An actuator that bends the elbow of a rover's arm is anchored above the upper link, near the shoulder. A pair of these parts, one on each side of the link, holds its pin.

Datum: the shoulder's axis; x along the link toward the elbow, y square to it.

- The link has two aluminium box tubes, 30 mm high, centred on y = 0. Their outer faces are 72 mm apart, and the parts are fixed to these.
- Pin: 12 mm in diameter, at (20, 75).
- The actuator with its spacers fills 71 mm between the two parts.
- The shoulder pin's head and clip need a radius of 12 mm round the datum.
- Load: 1,125 N on each part, push or pull, roughly along x.
- Keep it light; it moves with the arm. Four a year.

The force runs along the link but 75 mm above it, so each part has to take 1,125 N x 75 mm = 84 N m down into its tube. A triangle does that with little weight. Its base lies along the tube from x = 21 to 150 and spreads the moment over a long weld, and it starts clear of the shoulder pin's head.

6061 plate of 4 mm is laser-cut and welded to the tube's outer face. A triangular window leaves struts about 13 mm wide at the narrowest. The sloping one carries some 1,260 N on 52 mm² there, or 24 MPa, which is low even for metal softened by welding.

Round the pin the plate has a 14 mm radius, so 8 mm of metal surrounds the hole. The pin presses on it with 1,125 / (12 x 4) = 23 MPa. The hole is reamed after welding, in line with its partner.

CAD program (build123d, mm):

```python
"""Upper arm gusset."""

from math import acos, atan2, cos, hypot, radians, sin, tan
from build123d import *

X, Y, Z = Vector(1, 0, 0), Vector(0, 1, 0), Vector(0, 0, 1)
BAR_H = 30
GUSSET_T, GUSSET_TO, ELBOW_ANCHOR = 4, 150, (20, 75)
PIN_D = 12


def on(point, z=Z, x=None):
    """A place with its z, and its x if that matters, along the given ways."""
    z = Vector(z).normalized()
    return Location(Plane(Vector(point), x_dir=x or (Y if abs(z.X) > 0.9 else X - z * z.X), z_dir=z))


def rounded(corners):
    """A face through corners (x, y) or (x, y, radius)."""
    points, ends = [Vector(*c[:2]) for c in corners], []
    for k, (here, corner) in enumerate(zip(points, corners)):
        a, b = (points[k - 1] - here).normalized(), (points[(k + 1) % len(points)] - here).normalized()
        r, half = corner[2] if len(corner) > 2 else 0, acos(max(-1, min(1, a.dot(b)))) / 2
        ends.append([here + a * (r / tan(half)), here + (a + b).normalized() * (r / sin(half) - r), here + b * (r / tan(half))] if r else [here])
    return traced(ends)


def belt(circles):
    """A face whose edge runs anticlockwise round circles (x, y, radius); a negative radius is a hollow, 0 a corner."""
    normals, ends = [], []
    for (x0, y0, r0), (x1, y1, r1) in zip(circles, circles[1:] + circles[:1]):
        normals.append(atan2(y1 - y0, x1 - x0) - acos((r0 - r1) / hypot(x1 - x0, y1 - y0)))
    for k, (x, y, r) in enumerate(circles):
        turn = (normals[k] - normals[k - 1]) % radians(360) - (radians(360) if r < 0 else 0)
        ends.append([Vector(x + r * cos(normals[k - 1] + f * turn), y + r * sin(normals[k - 1] + f * turn)) for f in ((0, 0.5, 1) if r else (0,))])
    return traced(ends)


def traced(ends):
    edges = []
    for here, after in zip(ends, ends[1:] + ends[:1]):
        edges += [Edge.make_three_point_arc(*here)] if len(here) == 3 else []
        edges += [Edge.make_line(here[-1], after[0])] if (here[-1] - after[0]).length > 1e-6 else []
    face = Face(Wire(edges))
    return face if face.normal_at().Z > 0 else -face


def hole(at, along, d, depth, **more):
    return {"at": Vector(at), "along": Vector(along), "d": d, "depth": depth, "through": True, **more}


def reamed(at, along, d, depth):
    return hole(at, along, d, depth, ream=True)


def drill(holes):
    """Cuts the holes in the piece that is being built. Under a blind thread the drill goes three pitches on."""
    for h in holes:
        r, depth = h["d"] / 2, h["depth"]
        mouth = [(h["countersink"] / 2, 0), (r, h["countersink"] / 2 - r)] if "countersink" in h else [(r, 0)]
        core, under = (r - h["pitch"] / 2, depth + 3 * h["pitch"]) if "tap" in h else (r, depth)
        floor = [(0, depth)] if h["through"] else [(core, depth), (core, under)] * ("tap" in h) + [(0, under + 0.6 * core)]
        place = on(h["at"], h["along"])
        revolve(place * (Plane.XZ * rounded([(0, 0), *mouth, (r, depth), *floor])), Axis(h["at"], h["along"]), mode=Mode.SUBTRACT)


GUSSET_HOLES = [reamed((*ELBOW_ANCHOR, GUSSET_T), -Z, PIN_D, GUSSET_T)]

edge = BAR_H / 2 - 5
with BuildPart() as gusset:
    with BuildSketch():
        add(belt([(24, -edge + 3, 3), (GUSSET_TO - 3, -edge + 3, 3), (GUSSET_TO - 3, edge, 3), (*ELBOW_ANCHOR, 14)]))
        add(rounded([(32, 20, 4), (112, 20, 3), (30, 62, 4)]), mode=Mode.SUBTRACT)
    extrude(amount=GUSSET_T)
    drill(GUSSET_HOLES)

result = gusset.part
```
